Background: a blower sits under the roof of a filtered-air cabinet. A cover closes the opening through which it is reached. The datum is the opening's centre.

Requirements:
- Opening in a flat 6 mm plastic roof: 200 x 200 mm, corner radius 20 mm.
- The roof has four M3 threads at ±106 mm both ways.
- A frame rail stands 120 mm to the left of the centre and 9.75 mm above the roof. The cover and its screw heads (1.65 mm) should stay below the rail's top.
- Air inside is slightly above room pressure; take 100 Pa.
- Removed a few times a year with a hexagon key. A little leakage is harmless, since the air flows outwards.
- Room at 15 to 30 °C, dry.
- 20 needed a year.

The pressure lifts the cover with 0.2 x 0.2 m x 100 Pa = 4 N, so four small screws are plenty and no gasket is needed. A flat plate on top of the roof does the job. I rout it from 6 mm grey ABS: no tool of its own, and with the screw heads it stands 7.65 mm high, below the rail's 9.75 mm. A laser is not for this sheet: ABS melts and chars under it, and its fumes hold hydrogen cyanide.

At 230 mm square it laps the opening by 15 mm all round and leaves 5 mm to the rail on the left. The screws at ±106 mm then sit 6 mm outside the opening and 9 mm inside the cover's edge. Their holes are 3.6 mm, drilled in the same jig as the roof's threads so that the two patterns agree. The outer corners have a 3 mm radius.

The part in build123d (millimetres):

```python
"""Hatch."""

from build123d import *

PANEL_T = 6
PANEL_CORNER = 3
HATCH = 230
HATCH_SCREW = 106
CLEAR = {3: 3.6, 4: 4.5, 5: 5.5, 6: 6.6}
CUT = Mode.SUBTRACT


def square(x, y):
    return [(i * x, j * y) for i in (-1, 1) for j in (-1, 1)]


size = (HATCH, HATCH)
thickness = PANEL_T
holes = [(CLEAR[3], square(HATCH_SCREW, HATCH_SCREW))]
corner = PANEL_CORNER

with BuildPart() as part:
    with BuildSketch():
        RectangleRounded(*size, corner)
        for d, places in holes:
            with Locations(*places):
                Circle(d / 2, mode=CUT)
    extrude(amount=thickness)

result = part.part
```
